- Houses a rail cart's switchgear, and slides out of the cart's end for service.
- Datum: middle of its underside; y to the rear.
- It slides on two rails below and under a fixed lid. The space inside the lid is 472 mm wide and 201 mm high, and its upper corners are bent to an inside radius of 3 mm.
- Front, 115 mm up: a 52 mm meter at x = -165; 22 mm devices at -95, 0 and 95; a 22 mm disconnect at 165 with two M5 screws, 22 mm above and below.
- Back, 135 mm up: nine 20 mm sockets at x = -175, -135, -95, -52, -10, 50, 100, 150 and 200.
- Floor: M6 locking bolts at (±218, -108); M6 stop screws at (±150, 128); M5 standoffs at (±192, -98) and (±192, 118).
- Contents weigh about 8 kg. Behind the disconnect, 84 mm must stay free.
- Dry, dusty workshop. People handle it when it is out.
- 60 a year.

Everything mounts on a floor, a front and a back, and the lid stays in the cart. So the box is an open tray folded from one sheet of 2 mm DC01. Laser cutting puts all the holes in the flat blank, without tools to pay for at 60 a year.

It is 470 mm wide and 200 mm high, which leaves 1 mm to the lid on each side and above. The depth of 350 mm holds the disconnect in front and the sockets behind, with the switchgear on the floor between.

The sides are bent up first, then front and back, which close over the sides' ends with a 0.5 mm seam. The sides stop 2 mm lower, under the lid's bends. Small reliefs at the floor's corners let the bends meet, and stay open, so some dust gets in.

Two millimetres is too thin to tap, so the floor's holes, 8.7 and 7.1 mm, take clinch nuts and clinch standoffs. Rims, seams and panel edges are broken by 0.5 mm for the hands that draw it out.

The model, in CadQuery:

```python
"""Control box. Four walls folded up from the floor; the front wall is the panel. The cart works indoors, and the corner reliefs stay open as drains."""

import cadquery as cq

BASE = (True, True, False)
SIDES = (1, -1)
CORNERS = ((1, -1), (-1, -1), (1, 1), (-1, 1))  # front right, front left, rear right, rear left
CLEAR = {4: 4.5, 5: 5.5, 6: 6.6, 8: 9, 12: 13.5, 16: 18}  # clearance holes by thread
EDGE_BREAK = 0.5  # at 45 degrees on the cut edges that a hand meets
HANGER_T = 8
HANGER_Y = (-1465, -1165)
BOX_W = 470
BOX_H = 200
BOX_FRONT = -1478
SHEET = 2
SHEET_R = 2
BOX_D, BOX_RELIEF, BOX_GAP = 350, 3, 0.5
BOX_Y = BOX_FRONT + BOX_D / 2
PANEL_Z, METER_X, KEY_X, LAMP_X, STOP_X, KNOB_X = 115, -165, -95, 0, 95, 165
BUTTON_HOLE = 22.5
METER_D = 52
KNOB_SCREW = 22
SOCKET_Z = 135
SOCKET_D = 20
POWER_X, SIGNAL_X = (-175, -135, -95, -10), (-52, 50, 100, 150, 200)  # motor, motor, minus, plus; charger's pilot, brake, motor's heat switch, pendant, beacon
BOX_STOPS = [(s * 150, 128) for s in SIDES]  # screws under the floor, which meet the front hanger, the cart's plate across the rails' front ends, when the box is 277 out
PLATE_Y = 10
STANDOFFS = [(sx * 192, PLATE_Y + sy * 108) for sx, sy in CORNERS]

BOX_RAIL_Y = (HANGER_Y[0] + HANGER_T + HANGER_Y[1]) / 2
BOX_SCREW_X, BOX_SCREW_Y = 218, 100  # the two bolts that lock the box in
BOX_SCREWS = [(s * BOX_SCREW_X, BOX_RAIL_Y - BOX_SCREW_Y - BOX_Y) for s in SIDES]
FRONT_HOLES = [(METER_X, PANEL_Z, METER_D + 0.5), *((x, PANEL_Z, BUTTON_HOLE) for x in (KEY_X, LAMP_X, STOP_X, KNOB_X)),
               *((KNOB_X, PANEL_Z + s * KNOB_SCREW, CLEAR[5]) for s in SIDES)]
BACK_HOLES = [(x, SOCKET_Z, SOCKET_D + 0.3) for x in POWER_X + SIGNAL_X]
FLOOR_HOLES = [*((x, y, 8.7) for x, y in BOX_SCREWS + BOX_STOPS), *((x, y, 7.1) for x, y in STANDOFFS)]
BOX_BEND, SIDE_H = SHEET + SHEET_R, BOX_H - SHEET_R  # the sides end under the lid's bends


def trough(plane, half, reach):
    """Floor and two walls, bent from one sheet, that run reach to each side of the plane."""
    return (
        cq.Workplane(plane)
        .moveTo(-half, SIDE_H)
        .lineTo(-half, BOX_BEND)
        .tangentArcPoint((BOX_BEND, -BOX_BEND))
        .lineTo(half - BOX_BEND, 0)
        .tangentArcPoint((BOX_BEND, BOX_BEND))
        .lineTo(half, SIDE_H)
        .lineTo(half - SHEET, SIDE_H)
        .lineTo(half - SHEET, BOX_BEND)
        .tangentArcPoint((-SHEET_R, -SHEET_R))
        .lineTo(-half + BOX_BEND, SHEET)
        .tangentArcPoint((-SHEET_R, SHEET_R))
        .lineTo(-half + SHEET, SIDE_H)
        .close()
        .extrude(reach, both=True)
    )


x, y, low = BOX_W / 2, BOX_D / 2, BOX_BEND + BOX_RELIEF
panels = (
    cq.Workplane("XY", origin=(0, 0, low))
    .pushPoints([(0, s * (y - SHEET / 2)) for s in SIDES])
    .box(BOX_W, SHEET, BOX_H - low, centered=BASE)
)
sides = (
    cq.Workplane("XY", origin=(0, 0, low))
    .pushPoints([(s * (x - SHEET / 2), 0) for s in SIDES])
    .box(SHEET, BOX_D - 2 * (SHEET + BOX_GAP), SIDE_H - low, centered=BASE)
)

box = trough("XZ", x, y - low).union(trough("YZ", y, x - low)).union(panels)
box = box.edges("|Y and >Z").fillet(SHEET_R)
box = box.union(sides)
box = (
    box.edges("|Y")
    .filter(lambda e: e.Length() > y and e.Center().z > SIDE_H - 0.01)
    .chamfer(EDGE_BREAK)  # the sides' rims
)
box = (
    box.edges()
    .filter(lambda e: abs(e.Center().y) > y - 0.01 and e.Center().z > low + 0.01)
    .chamfer(EDGE_BREAK)  # round the panel and the back
)
box = box.cut(  # inside their rims
    cq.Workplane("YZ")
    .pushPoints([(s * (y - SHEET), BOX_H) for s in SIDES])
    .polygon(4, 2 * EDGE_BREAK)
    .extrude(x, both=True)
)
box = box.cut(  # a vee breaks both lips of each corner seam
    cq.Workplane("XY", origin=(0, 0, low))
    .pushPoints([(sx * x, sy * (y - SHEET - BOX_GAP / 2)) for sx, sy in CORNERS])
    .polygon(4, 2 * EDGE_BREAK + BOX_GAP)
    .extrude(BOX_H - low)
)
for wall, holes in (
    (cq.Workplane("XZ", origin=(0, SHEET - y, 0)), FRONT_HOLES),
    (cq.Workplane("XZ", origin=(0, y, 0)), BACK_HOLES),
    (cq.Workplane("XY"), FLOOR_HOLES),
):
    for u, v, d in holes:
        wall = wall.moveTo(u, v).circle(d / 2)
    box = box.cut(wall.extrude(SHEET))

result = box
```
